Close the front end of an oil-filled underwater motor, and give its cable and its oil compensator a place.

Datum: the end shield's flange face, on the motor's axis.
- The shield's spigot is 91.94 mm across and 8 mm long, with an O-ring of 2 mm cord. A 62 mm boss goes on to 22 mm from the datum.
- The shield's flange is 122 mm across. Six M4 screws pass through it at 57 mm radius.
- The connector has an M20 × 1.5 thread 10 mm long, a hexagon 27 mm across flats and a 28 mm plug.
- The compensator has an M10 stud 23.5 mm long and is 76 mm across.
- Two earth leads meet on an M5 screw inside, and the motor's leads need room to bend.

All of it must pass through a 148 mm bore. The oil is 0.5 bar above the sea, at depths to 200 m. Eight a year.

Since the oil follows the sea's pressure, the cap holds back only 0.05 MPa. Its thicknesses come from threads and handling, not from depth. It is turned from 6061 and hard anodised against sea water. Anodising insulates, so the earth terminal's seat, the threads, the seats of the screw heads and the flange's face are masked: through them the earth reaches the cap and the motor's housing.

- **Cup:** a 92 mm bore, 36 mm deep, in a 6 mm wall. That leaves 14 mm between the shield's boss and the floor for the leads. The bore's mouth has a long lead-in for the O-ring.
- **Floor:** 18 mm. The blind earth thread with its drill point goes almost 15 mm deep, so it cannot leak.
- **Ports:** the connector sits 31 mm to one side and the compensator 32 mm to the other. The compensator then reaches 32 + 38 = 70 mm from the axis, inside the bore's 74 mm, and keeps 11 mm from the plug.
- **Flange:** 122 mm across and 8 mm thick, like the shield's, with six 4.5 mm holes. The 104 mm barrel leaves room for the screw heads.

The part in CadQuery (millimetres):

```python
"""Motor cap. The leads of motor and resolver meet their connector under it, and the earth leads their screw. z = 0 is the cap's outer face; the datum, the end shield's flange face, is at z = 54."""

import math
import cadquery as cq

CLEAR = {3: 3.4, 4: 4.5, 5: 5.5, 6: 6.6, 8: 9, 10: 11, 12: 13.5, 16: 17.5, 20: 21, 24: 25, 30: 31}
PITCH = {3: 0.5, 4: 0.7, 5: 0.8, 6: 1, 8: 1.25, 10: 1.5, 12: 1.75, 16: 2, 20: 2.5, 24: 3}
O_LEAD = (1.1, 3)  # the 20 degree lead-in of a bore that an O-ring enters: across and along
LEAD = 0.5


def tap(d, depth):
    """Blind tapped hole: the thread at its major diameter, and the tap drill three pitches deeper."""
    pitch = PITCH[d]
    core, floor = (d - pitch) / 2, -depth - 3 * pitch
    tip = floor - core / math.tan(math.radians(59))
    return (
        cq.Workplane("XZ")
        .polyline([(0, 3), (d / 2, 3), (d / 2, -depth), (core, -depth), (core, floor), (0, tip)])
        .close()
        .revolve(360, (0, 0), (0, 1))
    )


EARTH_TAP = 11
MOTOR_X = 1396
MOTOR_OD = 122
CAP_OD = 104
SHIELD_FLANGE = 8
HOOD_X, HOOD_FLOOR, HOOD_BORE, HOOD_CONNECTOR, HOOD_COMPENSATOR, HOOD_EARTH = 1334, 18, 92, (-31, 0), (32, 0), (0, 38)  # the motor's cap
HOOD_END = MOTOR_X - SHIELD_FLANGE

height = HOOD_END - HOOD_X
flange = height - SHIELD_FLANGE

# The half section (r, z), with a lead-in at each shoulder and mouth that a mating piece passes
cap = (
    cq.Workplane("XZ")
    .polyline([
        (0, 0),
        (CAP_OD / 2 - LEAD, 0),
        (CAP_OD / 2, LEAD),
        (CAP_OD / 2, flange),
        (MOTOR_OD / 2 - LEAD, flange),
        (MOTOR_OD / 2, flange + LEAD),
        (MOTOR_OD / 2, height - LEAD),
        (MOTOR_OD / 2 - LEAD, height),
        (HOOD_BORE / 2 + O_LEAD[0], height),
        (HOOD_BORE / 2, height - O_LEAD[1]),
        (HOOD_BORE / 2, HOOD_FLOOR),
        (0, HOOD_FLOOR),
    ])
    .close()
    .revolve(360, (0, 0), (0, 1))
)

connector = cq.Workplane("XY").center(*HOOD_CONNECTOR).circle(20 / 2).extrude(HOOD_FLOOR + 1)
compensator = cq.Workplane("XY").center(*HOOD_COMPENSATOR).circle(10 / 2).extrude(HOOD_FLOOR + 1)
earth = tap(5, EARTH_TAP).translate((*HOOD_EARTH, HOOD_FLOOR))
shield_screws = (
    cq.Workplane("XY", origin=(0, 0, height))
    .polarArray(57, 30, 360, 6)
    .circle(CLEAR[4] / 2)
    .extrude(-(SHIELD_FLANGE + 1))
)

result = cap.cut(connector).cut(compensator).cut(earth).cut(shield_screws)
```
